An 80 mm aluminium tube carries a pair of rotor arms through two upright 2.5 mm keels. To let the tube in, each keel has a notch 80.4 mm high that stays open toward the front. A piece is needed to close the notch round the tube.

- It lies flat on the keel's outer face and slides on from the tube's end.
- The tube does not cross the keel squarely: it sweeps 26° forward in the horizontal plane.
- It joins tube and keel for good.
- Worst load: one arm lifts 1.1 kN at 1,250 mm from the centre while the other lifts nothing. With the keels 180 mm apart, the nearer one takes 8.2 kN vertically. The lift also acts (1,250 − 90) × tan 26° = 566 mm ahead of where the tube crosses that keel, and so twists the joint with up to 0.62 kN m.
- Quantity: 60 a year.

An oval ring does this, cut by laser from 4 mm 6061-T6 and welded to both tube and keel.

A tube at 26° needs a long hole, and through a square-cut 4 mm plate it also shifts sideways by 4 × tan 26° = 1.95 mm. The bore is therefore two ellipses set 1.95 mm apart and joined: 91.4 mm long and 80.4 mm high. That leaves 0.4 mm of play in height, close enough to weld.

Outside, the ring is 140 by 112 mm. It overlaps the keel by about 16 mm above and below the notch, which gives the weld a seat. Fore and aft, 24.3 mm of plate remains. If the ring carried all 8.2 kN through those two sides, they would see 8,200 / (2 × 24.3 × 4) = 42 MPa. The weld round the tube also takes the twist: 620,000 / (2π × 40²) = 62 N/mm, on top of 8,200 / (2π × 40) = 33 N/mm from the vertical load. A 4 mm fillet, 2.8 mm through its throat, then sees at most 34 MPa; welded 6061 yields in shear at about 60 MPa. The ring is the same on both faces, so one piece serves left and right.

CAD program (build123d, mm):

```python
"""Middle tube ring."""

import math
from build123d import *

CUT = Mode.SUBTRACT


def cos(a):
    return math.cos(math.radians(a))


def tan(a):
    return math.tan(math.radians(a))


STATIONS = {"front": (-1500, 1085, 615, 22, 610), "middle": (0, 1250, 1213, 26, 855), "rear": (1450, 1055, 945, -22, 610)}
SIDES = (-1, 1)  # the two ends of the bore
CROSS_D = 80
RING_L, RING_H = 140, 112  # the rings that close the keels' notches round a cross tube
PLATE = 4  # the ring's thickness
SLOT_PLAY = 0.4
swept = STATIONS["middle"][3]

high, skew = CROSS_D / 2 + SLOT_PLAY / 2, PLATE * tan(swept)
with BuildPart() as ring:
    with BuildSketch():
        Ellipse(RING_L / 2, RING_H / 2)
        with Locations(*[(end * skew / 2, 0) for end in SIDES]):
            Ellipse(high / cos(swept), high, mode=CUT)
        Rectangle(skew, 2 * high, mode=CUT)
    extrude(amount=PLATE)

result = ring.part
```
